Design the visible front of a keyboard tray. Datum: middle of its top edge at the outer face; x across, y rearward, z up.

- Tray body behind it, to be joined permanently: sides' outer faces at x = ±367.8, rims at z = −1, and a flat lip at y = 1 from z = −38 to −48. A stiffener under the floor reaches z = −52 and should not be seen.
- Slides beside the tray begin at y = 20. The cabinet opening is ±381.
- An aluminium pull covers the top edge and reaches 8 mm behind the face. Fingers pull at its lip, which spans z = −14 to −20. Three M4 screws hold it from inside at x = −300, 0 and 300, z = −8.
- The next drawer's pull comes up to z = −58, its end caps to −56, and hands reach for it there.

Someone may tug the locked tray with 300 N. Garage use; 1,000 a year.

A shallow pan fits over the tray's end and hides its edges. It is 1 mm DC01, laser cut, deburred, folded, welded to the tray and powder coated.

The side flanges lie outside the tray's sides, which makes the front 737.6 mm wide. They are 14 mm deep, so they end 6 mm ahead of the slides. The top flange, 18 mm deep, lies on the tray's rims and backs up the sheet where the pull is screwed on.

Hands come close to the lower edge, so it is hemmed. The hem folds outward, because the tray's lip lies flat against the inside and an inward hem would hit it. It is 6 mm high and ends at z = −53: below the stiffener, and 3 mm above the next pull's caps. But its cut edge then faces up at z = −47, 2 mm off the face, below the fingers that hook under the tray's own pull. Left square, this edge could scratch them, so it and the hem's ends are deburred and rounded to 0.3 mm before folding.

Three 4.5 mm holes take the pull's screws. A hand tugs at one spot, so one screw may take nearly all of the 300 N. It also pulls at about z = −17, below the screws, and pries the pull about the top of the flat sheet at z = −2. That makes about 300 × 15 / 6 = 750 N on one screw, without counting the pull's hold on the top edge. To shear its 7.6 mm head through the sheet takes about π × 7.6 × 1 × 80 = 1,900 N, even in soft DC01 with a shear yield of 80 MPa, so the screw does not tear out. But the sheet bends sooner: flat and 1 mm thick, with a yield of 140 MPa, it gives way around a screw at about 4π × 140 × 1² / 4 = 440 N. The fold above and the pull's hold on the top edge help, by an amount not worked out here. So a tray must be tried with 300 N on the lip at each screw; if its front stays bent, a 2 mm steel plate must be welded behind it there. The model doesn't have this plate.

The model, in CadQuery:

```python
"""Tray front. Its lower edge is hemmed outward."""

import math

import cadquery as cq

THIN = 1.0
CORNER_GAP = 0.2  # between the flanges of one piece; the weld that closes it isn't drawn
OPENING = 762
IN = OPENING / 2
M4_HOLE = 4.5
SLIDE_T = 13.2
DRAWER_HALF = IN - SLIDE_T
TRAY_H = 53
HEM = 6
HEM_R = 0.3  # rounds the hem's cut edge and ends, which fingers can touch; done before folding
PULL_SCREWS = (-300, 0, 300)
PULL_SCREW_DROP = 8


def flange(plane, height, bend, wall):
    """A folded edge; the plane's x points out of the sheet and its y up the flange, whose wall outruns the bend."""
    s = math.sqrt(0.5)
    folded = (
        cq.Workplane(plane)
        .moveTo(0, 0)
        .threePointArc((2 * THIN * s, 2 * THIN * (1 - s)), (2 * THIN, 2 * THIN))
        .lineTo(2 * THIN, height)
        .lineTo(THIN, height)
        .lineTo(THIN, 2 * THIN)
        .threePointArc((THIN * s, THIN * (2 - s)), (0, THIN))
        .close()
        .extrude(bend)
    )
    rim = (
        cq.Workplane(plane)
        .moveTo(THIN, 2 * THIN)
        .rect(THIN, height - 2 * THIN, centered=False)
        .extrude(wall)
    )
    return folded.union(rim)


height = TRAY_H

half, low = DRAWER_HALF + THIN, 2 * THIN - height
side, top = half - 2 * THIN, -2 * THIN  # where the flat sheet ends and the bends begin
relief = THIN / 2

# Right half of the sheet, with a round relief where the two bends meet
sheet = (
    cq.Workplane("XZ")
    .moveTo(0, low)
    .rect(side, top - low, centered=False)
    .extrude(-THIN)
    .cut(cq.Workplane("XZ").center(side, top).circle(relief).extrude(-THIN))
)

side_flange = flange(
    cq.Plane(origin=(side, 0, low), xDir=(1, 0, 0), normal=(0, 0, 1)),
    14,
    top - low - relief,
    -THIN - CORNER_GAP - low,
)
top_flange = flange(
    cq.Plane(origin=(0, 0, top), xDir=(0, 0, 1), normal=(-1, 0, 0)),
    18,
    -(side - relief),
    -(half - THIN - CORNER_GAP),
)

hem = (
    cq.Workplane("YZ")
    .moveTo(THIN, low)
    .threePointArc((-THIN, low - 2 * THIN), (-3 * THIN, low))
    .lineTo(-3 * THIN, low + HEM - 2 * THIN)
    .lineTo(-2 * THIN, low + HEM - 2 * THIN)
    .lineTo(-2 * THIN, low)
    .threePointArc((-THIN, low - THIN), (0, low))
    .close()
    .extrude(half - 3 * THIN)
    .faces(">Z or >X")
    .edges("not(<X or >Y)")  # leaves out the middle of the front, and where the hem joins the sheet
    .fillet(HEM_R)
)

pull_holes = (
    cq.Workplane("XZ")
    .pushPoints([(x, -PULL_SCREW_DROP) for x in PULL_SCREWS])
    .circle(M4_HOLE / 2)
    .extrude(-THIN)
)

result = (
    sheet.union(side_flange)
    .union(top_flange)
    .union(hem)
    .mirror("YZ", union=True)
    .cut(pull_holes)
    .clean()
)
```
